A 210 g quadcopter lands on small feet under its flat belly plate, and this one sits on the midline, once ahead of the point midway between the four rotors and once behind, at 24.2 mm from it. Along the midline it has room from 19.8 mm, where a screw head ends, to 27.6 mm, where a cable tie's head begins and hangs 3.5 mm below the plate; to the sides the plate ends about 8.5 mm from the midline. A flat landing at 1 m/s puts 15 N on each of these feet, the tie must not strike the floor, and 4,000 are used a year.

The foot must give on landing and still keep the tie's head off the floor. A block of foam does both, and die cutting from sheet with adhesive on it needs only a cheap tool.

At 6 mm tall it stands 2.5 mm beyond the tie's head. That is also the travel in which the landing is stopped, so a harder landing lets the tie touch.

I use most of the room on the plate: 14 mm across and 6 mm along the midline, about 84 mm². The 15 N then presses with 0.18 MPa, which sets the firmness of foam to look for. The upright corners are rounded by 1 mm.

The part in CadQuery (millimetres):

```python
"""Foot."""

import cadquery as cq

FOOT_H = 6
FOOT_L = 14
FOOT_W = 6
FOOT_R = 1
length = FOOT_L

foot = (
    cq.Workplane("XY")
    .rect(length, FOOT_W)
    .extrude(FOOT_H)
    .edges("|Z")
    .fillet(FOOT_R)
)

result = foot
```
